- Ends two rows of batteries at the front of a cabinet tier and holds the front ends of the two bars that press the rows in.
- Datum: rear face of the front wall, cabinet middle, tier floor. The wall is mild steel, still to be powder-coated.
- Two foam pads, 60 wide and 80 high, centred at x ±50 and 70 up, need a flat backing 20.5 behind the wall.
- The bars bear at x ±97. Each has an M4 screw 10.25 behind the wall, 40 up.
- A 1.5 mm divider at x 0 has a tab 20 high, centred 70 up, which reaches 3 past the pads' backing.
- Room: x ±120; the wall's vents start 125 up.
- At 10 degrees of tilt each row pushes 16.1 × 9.81 × sin 10° = 27 N, plus 19 N from its pad. Each bar screw pulls 68 N.
- 6,000 a year, indoors.

One folded piece can back both rows and take both bars, so I chose a hat section in 1.5 mm DC01. At 6,000 a year it comes from a progressive die. It is spot-welded to the wall by two 16 mm feet and coated with it.

The crown stands 20.5 off the wall. It is 100 high, which backs the 80 mm pads with 10 to spare above and below and ends 5 under the vents.

The side walls' outer faces lie at x ±97, so the bars seat directly on them. Each wall has an M4 collar, drawn inward to leave that seat flat. Sheet and collar give 1.5 + 1.3 = 2.8 mm of thread, or four turns; the bare sheet would give two.

A slot of 2.5 × 21.5 in the crown takes the divider's tab with 0.5 play each side. It holds the divider sideways without a screw. The feet have 3 mm corners.

The part in FreeCAD (millimetres):

```python
"""Row stop. Spot-welded to the front wall: ends both rows of a tier and takes their bars' screws

The solid's y = 0 is the wall's rear face, and its z = 0 is the stop's middle, 70 above the tier floor.
STOP_Y and ROW_MID count from the wall's front face, 1.5 further forward.
"""

import FreeCAD as App
import Part
from FreeCAD import Vector

SIDES = (-1, 1)
FRAME = 1.5
COLLAR = 1.3  # height of an extruded, tapped hole
CORNER = 3  # radius of blank corners that a hand or a wire meets
STOP_Y = 22
BAY_L = 470
ROW_MID = STOP_Y + BAY_L / 2
WELD_FOOT = 16
STOP_HEIGHT, STOP_RISE = 100, 70
DIVIDER_TAB = (5, 20)
DIVIDER_SLOT = (FRAME + 1, DIVIDER_TAB[1] + 1.5)
BAR_X, BAR_RISE = 97, 40  # face of the retaining bars, and their middle above a floor
BAR_SCREW_Y = ROW_MID - (FRAME + STOP_Y) / 2  # in the middle of the row stop's wall


def hat(width, rise, foot, t, height):
    """A hat section whose feet lie on the x axis; width and rise are inside sizes."""
    w = width / 2
    near = [(-w - foot, 0), (-w, 0), (-w, rise), (w, rise), (w, 0), (w + foot, 0)]
    far = [(-w - foot, t), (-w - t, t), (-w - t, rise + t), (w + t, rise + t), (w + t, t), (w + foot, t)]
    points = [Vector(x, y, -height / 2) for x, y in near + far[::-1]]
    sheet = Part.Face(Part.makePolygon(points + points[:1])).extrude(Vector(0, 0, height))

    inside = [far[1], near[2], near[3], far[4]]
    outside = [near[1], far[2], far[3], near[4]]
    for bends, radius in ((inside, t), (outside, 2 * t)):
        middles = [Vector(x, y, 0) for x, y in bends]
        edges = [e for e in sheet.Edges if any(e.CenterOfMass.distanceToPoint(m) < 0.01 for m in middles)]
        sheet = sheet.makeFillet(radius, edges)
    return sheet


def tap(shape, d, point, way, t=FRAME):
    """Extruded, tapped hole from a point on one face of the sheet; the collar stands on the far face."""
    collar = Part.makeCylinder((d + t) / 2, t + COLLAR, point, way)
    hole = Part.makeCylinder(d / 2, t + COLLAR, point, way)
    return shape.fuse(collar).removeSplitter().cut(hole)


stop = hat(2 * (BAR_X - FRAME), STOP_Y - 2 * FRAME, WELD_FOOT, FRAME, STOP_HEIGHT)

# corners of the feet
foot_end = BAR_X - FRAME + WELD_FOOT
corners = [
    e for e in stop.Edges
    if abs(e.CenterOfMass.x) > foot_end - 0.01 and abs(e.CenterOfMass.z) > STOP_HEIGHT / 2 - 0.01
]
stop = stop.makeFillet(CORNER, corners)

slot_x, slot_z = DIVIDER_SLOT
stop = stop.cut(Part.makeBox(slot_x, STOP_Y, slot_z, Vector(-slot_x / 2, 0, -slot_z / 2)))

for s in SIDES:
    point = Vector(s * BAR_X, ROW_MID - BAR_SCREW_Y - FRAME, BAR_RISE - STOP_RISE)
    stop = tap(stop, 4, point, Vector(-s, 0, 0))

result = stop
Part.show(result)
```
